We need the bottom bar of a folding laundry rack's side frame. Two legs cross like scissors and stand on the floor at 44°.

Take the crossing pivot as datum. A second pivot lies 235 mm up the bar. Both are steel screws with 5 mm shanks, made for a bar exactly 12 mm thick. The floor meets the bar's axis 248 mm below the datum, and a plastic foot fills the last 18 mm. A plastic cap closes the top, which may run 40 mm past the upper pivot, cap included. Foot and cap each plug 11 mm into the bar.

A foot carries 36 N, or 72 N if the rack rocks. The section is shared with every other bar of the frame, the worst of which must not yield at 27 N m in the frame's plane. The room is damp, and cost matters. We build 400,000 legs a year.

The shared section sets the strength: 27 N m in the plane of the frame, in a bar 12 mm thick. A flat-sided S355 tube of 20 × 12 mm with 0.4 mm wall has a modulus of about 110 mm³ at a pivot hole, so it sees about 245 MPa against 355 MPa. The leg itself is easy on it: 72 N at 178 mm from the crossing gives about 117 MPa.

At this volume the holes are punched in flat strip, which is then rolled, welded and cut to 487 mm. Powder coating follows, so the punched edges are covered too. The holes are 5.2 mm, which leaves room for the coat round a 5 mm shank.

The tube starts 230 mm below the crossing, where the foot takes over, and ends 22 mm past the upper pivot. That leaves the 11 mm cap plug well clear of the screw.

CAD program (CadQuery, mm):

```python
"""Leg."""

import cadquery as cq

TUBE_W, TUBE_T, TUBE_R = 20, 12, 4
TUBE_WALL = 0.4
PITCH = 470  # between a link's end holes
OVERHANG = 22  # from an end hole to the end of the tube
LEG_DROP = 230  # from the crossing to the lower end of a leg
HOLE = 5.2
LINK_END = PITCH / 2 + OVERHANG
LINK_HOLES = (-PITCH / 2, 0, PITCH / 2)


def section(inset=0):
    """The outline of the frame tube, set in all round."""
    return (
        cq.Sketch()
        .rect(TUBE_T - 2 * inset, TUBE_W - 2 * inset)
        .vertices()
        .fillet(TUBE_R - inset)
        .reset()
    )


start = -LEG_DROP
end = LINK_END
holes = LINK_HOLES[1:]

base = cq.Workplane("XY", origin=(0, 0, start))
bore = base.placeSketch(section(TUBE_WALL)).extrude(end - start, combine=False)
cross_holes = (
    cq.Workplane("YZ")
    .pushPoints([(0, z) for z in holes])
    .circle(HOLE / 2)
    .extrude(TUBE_T, both=True)
)
tube = (
    cq.Workplane("XY", origin=(0, 0, start))
    .placeSketch(section())
    .extrude(end - start)
    .cut(bore)
    .cut(cross_holes)
)

result = tube
```
